A coreless motor drives the gear train of a small servo through this pinion. Heights are from the motor's front face.

- Shaft: plain, 1.0 mm across, ending at 2.4 mm. The motor's nose reaches 0.7 mm.
- Mating wheel: 42 teeth, module 0.2, pressure angle 20°, profile shift −0.4, tip radius 4.33 and root radius 3.85 mm. Its face runs from 1.27 to 2.07 mm, at a centre distance of 5.2 mm.
- Reduction: 4.2 to 1.
- Duty: 2.3 N mm at stall, up to 33,000 rpm, frequent reversals, greased.
- The pinion must hold on the plain shaft without a key.
- Another wheel passes overhead at 3.67 mm.
- Quantity: 40,000 a year.

The ratio fixes ten teeth, with a pitch radius of 1.0 mm. The tooth force is then only 2.3 N at stall, which brass C360 carries easily. It is also drawn as ready-toothed pinion wire, so each piece needs only facing, drilling, parting, a broached bore and tumbling; no teeth are cut one by one.

A shift of +0.4 matches the wheel's −0.4, keeps the 5.2 mm centres and thickens the roots. The tip radius is 1.27 mm, which leaves 0.08 mm to the wheel's root.

The bore is 0.99 mm, a press fit 0.01 mm tight. Under the tooth roots 0.31 mm of brass remains, which can give a little as it goes on. A 0.1 mm lead-in starts it straight.

At 1.4 mm long and flush with the shaft's tip, the pinion overlaps the wheel by about 0.3 mm on each side, so small errors in height do not narrow the mesh.

The model, in build123d:

```python
"""Motor pinion. Its end toward the motor lies on z = 0, which is 1.0 mm above the motor's front face."""

from math import acos, cos, pi, radians, sin, tan
from typing import NamedTuple
from build123d import *

class Gear(NamedTuple):
    """Involute spur teeth of 20 degrees; top and foot are addendum and dedendum in modules."""

    module: float
    teeth: int
    shift: float
    top: float
    foot: float = 1.35

    @property
    def pitch_r(self):
        return self.module * self.teeth / 2

    @property
    def tip_r(self):
        return self.pitch_r + self.module * (self.top + self.shift)

    @property
    def root_r(self):
        return self.pitch_r + self.module * (self.shift - self.foot)


PRESSURE_ANGLE, BACKLASH = 20, 0.012
ROOT_RISE = 0.55  # modules from the root to where its full round meets the flanks, at the least
MOTOR_PINION = Gear(0.2, 10, 0.4, 0.95)
PRESS = 0.01
MOTOR_SHAFT_D = 1
MOTOR_PINION_L, MOTOR_PINION_LEAD = 1.4, 0.1
ON_BASE = (Align.CENTER, Align.CENTER, Align.MIN)


def level(z):
    return Plane.XY.offset(z)


def polar(r, angle):
    return r * cos(angle), r * sin(angle)


def tooth_outline(gear, z=0):
    """All teeth of a gear, with one tooth on +x, and a full round in each root."""
    alpha = radians(PRESSURE_ANGLE)
    base_r, pitch = gear.pitch_r * cos(alpha), 2 * pi / gear.teeth
    thickness = gear.module * (pi / 2 + 2 * gear.shift * tan(alpha)) - BACKLASH

    def half_angle(r):
        roll = acos(min(base_r / r, 1))
        return thickness / (2 * gear.pitch_r) + tan(alpha) - alpha - tan(roll) + roll

    start_r = max(base_r, gear.root_r + ROOT_RISE * gear.module)
    radii = [start_r, start_r + 0.4 * (gear.tip_r - start_r), gear.tip_r]
    foot, tip = half_angle(start_r), half_angle(gear.tip_r)
    with BuildSketch(level(z)) as outline:
        with BuildLine():
            for middle in (k * pitch for k in range(gear.teeth)):
                for side in (-1, 1):
                    ThreePointArc(*[polar(r, middle + side * half_angle(r)) for r in radii])
                Line(polar(gear.tip_r, middle - tip), polar(gear.tip_r, middle + tip))
                ThreePointArc(polar(start_r, middle + foot), polar(gear.root_r, middle + pitch / 2), polar(start_r, middle + pitch - foot))
        make_face()
    return outline.sketch


bore_r = (MOTOR_SHAFT_D - PRESS) / 2
with BuildPart() as pinion:
    extrude(tooth_outline(MOTOR_PINION), MOTOR_PINION_L)
    Hole(bore_r)
    Cone(bore_r + MOTOR_PINION_LEAD, bore_r, MOTOR_PINION_LEAD, align=ON_BASE, mode=Mode.SUBTRACT)

result = pinion.part
```
